In a small greased gearbox, this compound gear is the last step before the output. It runs free on a 2 mm steel pin. With heights taken along the pin, an 18-tooth pinion at 1 to 4.7 mm drives it with a reduction of 1.5:1, and it drives a 32-tooth wheel, shifted +0.2, at 4.8 to 8 mm, with a reduction of 2.67:1. Both mates are module 0.5 and turn about one axis, 11.25 mm from the pin. The gear below ends at 2.75 mm, and a thrust pad waits at 8.1 mm. A stalled wheel puts 11 N on the output teeth; normal speed is about 530 rpm. Make 40,000 a year.

Reductions of 1.5 and 2.67 give 27 teeth on the wheel and 12 on the pinion. I mould both in one piece of acetal, which runs well on steel with a little grease and needs no bush.

The 18 and 27 teeth sit exactly on 11.25 mm centres without shift. The 12 and 32 teeth would want 11 mm, so the pinion is shifted +0.3, which with the mate's +0.2 makes up the missing 0.25 mm. The shift also thickens the small pinion's roots.

The wheel spans 2.8 to 4.4 mm, so it stays 0.4 mm below the output wheel. The pinion runs on to 8 mm and covers its mate's full 3.2 mm face: 11 / (3.2 x 0.5 x 0.25) is about 28 MPa at stall. The 2.1 mm bore leaves 1.4 mm of wall under the pinion's roots, and has a lead-in at its lower end.

CAD program (CadQuery, mm):

```python
"""Second gear."""

import math
import cadquery as cq

LEAD_IN = 0.3
GEAR_PLAY = 0.1  # the greased bores of the gears and of the output shaft, formed by ground core pins
PIN_D = 2
MODULE = 0.5
PRESSURE = 20
BACKLASH = 0.08
ADDENDUM, DEDENDUM, SHORT_ADDENDA = 1.1, 1.35, {8: 0.8, 9: 0.9, 12: 1}  # in modules; long teeth would come to a point on the small pinions
SECOND_WHEEL, SECOND_PINION = (27, 0, 2.8, 4.4), (12, 0.3, 4.4, 8)


def tan(degrees):
    return math.tan(math.radians(degrees))


def polar(radius, degrees):
    return radius * math.cos(math.radians(degrees)), radius * math.sin(math.radians(degrees))


def bore_mouth(part):
    """The edge of the bore in the part's lowest face."""
    return part.faces("<Z").edges(cq.selectors.NearestToPointSelector((0, 0, 0)))


def spur_outline(teeth, shift):
    """Involute teeth with fully rounded roots; the first one points along +x."""
    pitch, step = MODULE * teeth / 2, 360 / teeth
    base, root = pitch * math.cos(math.radians(PRESSURE)), pitch + MODULE * (shift - DEDENDUM)
    tip = pitch + MODULE * (shift + SHORT_ADDENDA.get(teeth, ADDENDUM))
    thickness = MODULE * (math.pi / 2 + 2 * shift * tan(PRESSURE)) - BACKLASH / 2

    def roll(radius):
        return math.acos(min(base / radius, 1))

    def half_angle(radius):
        return math.degrees(thickness / (2 * pitch) + tan(PRESSURE) - math.radians(PRESSURE) - math.tan(roll(radius)) + roll(radius))

    foot = root  # where the root's rounding runs into the flank
    for _ in range(12):
        gap = math.radians(step / 2 - half_angle(foot))
        lean = gap + roll(foot)
        foot = (root + foot * math.sin(gap) * (1 - math.sin(lean)) / math.cos(lean)) / math.cos(gap)
    start = base if base > foot + BACKLASH / 2 else foot
    middle = (start + tip) / 2

    outline = cq.Workplane("XY").moveTo(*polar(foot, -half_angle(foot)))
    for k in range(teeth):
        axis = k * step
        if foot < start:
            outline = outline.lineTo(*polar(start, axis - half_angle(start)))
        outline = (
            outline.threePointArc(polar(middle, axis - half_angle(middle)), polar(tip, axis - half_angle(tip)))
            .lineTo(*polar(tip, axis + half_angle(tip)))
            .threePointArc(polar(middle, axis + half_angle(middle)), polar(start, axis + half_angle(start)))
        )
        if foot < start:
            outline = outline.lineTo(*polar(foot, axis + half_angle(foot)))
        outline = outline.threePointArc(polar(root, axis + step / 2), polar(foot, axis + step - half_angle(foot)))
    return outline.close()


def spur(teeth, shift, bottom, top):
    """A toothed disc."""
    return spur_outline(teeth, shift).extrude(top - bottom).translate((0, 0, bottom))


gear = (
    spur(*SECOND_WHEEL)
    .union(spur(*SECOND_PINION))
    .faces("<Z")
    .workplane(origin=(0, 0, 0))
    .hole(PIN_D + GEAR_PLAY)
)
gear = bore_mouth(gear).chamfer(LEAD_IN)

result = gear
```
